Each hand of a toy robot has fingers made of two half shells, and this is the half that faces the robot's body. From the finger's pivot as zero, with x toward the tip, y away from the hand's axis and depth from the seam, the hand gives a 3.5 mm pin, which stands from a cheek at 7.32 mm depth to 3 mm from the seam, and a like pin for the other half, and its opening stops the finger after 19° of closing and 11° of opening. The other half has the same outline at the seam, reaching x = 32.6, and a 4.8 mm screw boss at (16.1, 4.9) that stands 3 mm over the seam into this half. It takes a 2.3 x 8 mm tapping screw with a head 4.4 mm across. A child may press 20 N on the tip, shared by both halves; 200,000 are made a year.

This half takes the screw's head, so the side that people see stays clean. It is a small ABS shell, 7.3 mm deep with 1.2 mm walls, open at the seam.

At the root a solid bush 7 mm across, with a 3.7 mm bore, turns on the hand's pin with 0.1 mm of play all round. It runs the full depth, and the pin fills the outer 4.3 mm of it. With the like pin in the other half, that keeps the finger square to the hand. The rounded heel, 4.3 mm in radius, swings about the same centre.

The screw well has a 1 mm deep socket that centres the other half's boss. With the bush on its pin, that locates the two halves without a lip round the seam.

Pressed at the tip, the finger bends where it leaves the hand, about 24 mm back. There it is 11 mm deep, and half the load, 240 N mm, gives about 3 MPa. Two sloping facets shape the tip, and two fine grooves mark the knuckles.

The part in CadQuery (millimetres):

```python
"""Inner finger A. Zero lies on the hand's axis, and the finger's pivot at (45.4, 9.5); the seam is z = 0, and this half goes down to z = -7.3."""

import math
import cadquery as cq

RIB = 1.2
DRAFT = 1.0
PIN_DRAFT = 0.6
PLAY = 0.2
LEAD = 0.3
CLEAR_D = 2.6
BOSS_D = 4.8
WELL_D = 5.0
SEAT, SPIGOT = 1.6, 1.0  # the floor under a screw's head; how far a boss stands in its well
LINE_GROOVE = (0.5, 0.3)  # width and depth of the fine grooves; on this part they are cut 0.05 shallower
FINGER_W, FINGER_PIVOT, FINGER_ROOT_R, FINGER_PIN_D, FINGER_SCREW, FINGER_JOINT = 14.6, (45.4, 9.5), 4.3, 3.5, (61.5, 14.4), -3
FINGER_LINE = [(52.5, 18.7), (70.5, 21), (78, 16), (76.5, 10.7), (52, 7.8)]  # from the knuckle round the tip, off the hand's axis
FINGER_FACETS = [((71, 15), 7, 18), ((65, 19.5), 77, 35)]  # where each begins, the way it falls, and how steeply
FINGER_GROOVES = [((58, 8), (56.5, 20.5)), ((65, 8), (69.5, 22))]  # the knuckles


def polar(r, angle, about=(0, 0)):
    return (about[0] + r * math.cos(math.radians(angle)), about[1] + r * math.sin(math.radians(angle)))


def tan(angle):
    return math.tan(math.radians(angle))


def beyond(a, b, by):
    """The point that lies past b on the line from a."""
    k = by / math.dist(a, b)
    return (b[0] + k * (b[0] - a[0]), b[1] + k * (b[1] - a[1]))


def drafted(points, height, inset):
    """The outline, moved inward by the inset, lies at z = 0 and narrows upward."""
    outline = cq.Workplane("XY").polyline(points).close()
    if inset:
        outline = outline.offset2D(-inset, "intersection")
    return outline.extrude(height, taper=DRAFT)


def cone(at, z0, z1, d0, d1):
    way = cq.Vector(0, 0, 1 if z1 > z0 else -1)
    return cq.Solid.makeCone(d0 / 2, d1 / 2, abs(z1 - z0), cq.Vector(*at, z0), way)


def rod(at, z0, z1, d):
    return cq.Workplane("XY", origin=(*at, z0)).circle(d / 2).extrude(z1 - z0)


def post(at, tip, root, d, draft=PIN_DRAFT):
    """d across at its tip, and wider by its draft toward its root."""
    return cone(at, tip, root, d, d + 2 * abs(root - tip) * tan(draft))


def finger_body(inset=0.0):
    top, bottom = [polar(FINGER_ROOT_R, angle, FINGER_PIVOT) for angle in (130, 290)]
    knuckle, palm = FINGER_LINE[0], FINGER_LINE[-1]
    height = FINGER_W / 2 - inset

    # the finger and its heel overlap, and meet in the hollow corner at the palm
    finger = [top, beyond(FINGER_LINE[-2], palm, 6), *FINGER_LINE[-2::-1]]
    heel = [beyond(knuckle, top, 6), beyond(palm, bottom, 6), beyond(bottom, palm, 8), knuckle]
    body = drafted(finger, height, inset).union(drafted(heel, height, inset))

    # the heel is round about the pivot
    root_d = 2 * (FINGER_ROOT_R - inset)
    waste = (
        cq.Workplane("XY", origin=(*FINGER_PIVOT, 0))
        .transformed(rotate=(0, 0, 25))
        .center(-10, 0)
        .rect(20, 30)
        .extrude(FINGER_W / 2)
        .cut(cone(FINGER_PIVOT, 0, FINGER_W / 2, root_d, root_d - FINGER_W * tan(DRAFT)))
    )
    body = body.cut(waste)

    for (x, y), angle, slope in FINGER_FACETS:
        normal = cq.Vector(*polar(tan(slope), angle), 1).normalized()
        origin = cq.Vector(x, y, FINGER_W / 2) - normal * inset
        body = body.cut(cq.Workplane(cq.Plane(origin, normal=normal)).rect(100, 100).extrude(50))
    return body.mirror("XY")


far = -FINGER_W / 2

# the hollow half
shell = finger_body().cut(finger_body(RIB))

# the grooves follow the skin
core = finger_body(LINE_GROOVE[1] - 0.05)
for a, b in FINGER_GROOVES:
    way = math.degrees(math.atan2(b[1] - a[1], b[0] - a[0]))
    blade = (
        cq.Workplane("XY", origin=((a[0] + b[0]) / 2, (a[1] + b[1]) / 2, far - 1))
        .slot2D(math.dist(a, b) + LINE_GROOVE[0], LINE_GROOVE[0], way)
        .extrude(3)
    )
    shell = shell.cut(blade.cut(core))

# the pivot's post, and the tube in which the screw's head lies; the other piece's boss ends at the joint
well_d = WELL_D - 0.3
shell = shell.union(post(FINGER_PIVOT, 0, far + 0.5, 2 * FINGER_ROOT_R - 1.6))
shell = shell.union(post(FINGER_SCREW, FINGER_JOINT + SPIGOT, far + 0.5, well_d + 2 * RIB))

# the screw's holes
shell = (
    shell.cut(post(FINGER_SCREW, FINGER_JOINT - SEAT, far - 1, well_d))
    .cut(rod(FINGER_SCREW, FINGER_JOINT - SEAT, FINGER_JOINT, CLEAR_D))
    .cut(cone(FINGER_SCREW, FINGER_JOINT, FINGER_JOINT + SPIGOT, BOSS_D + 0.1, BOSS_D + 0.4))
)

# the pin's hole, with a lead-in
pin_d = FINGER_PIN_D + PLAY
shell = shell.cut(rod(FINGER_PIVOT, far, 0, pin_d)).cut(cone(FINGER_PIVOT, far, far + LEAD, pin_d + 2 * LEAD, pin_d))

result = shell
```
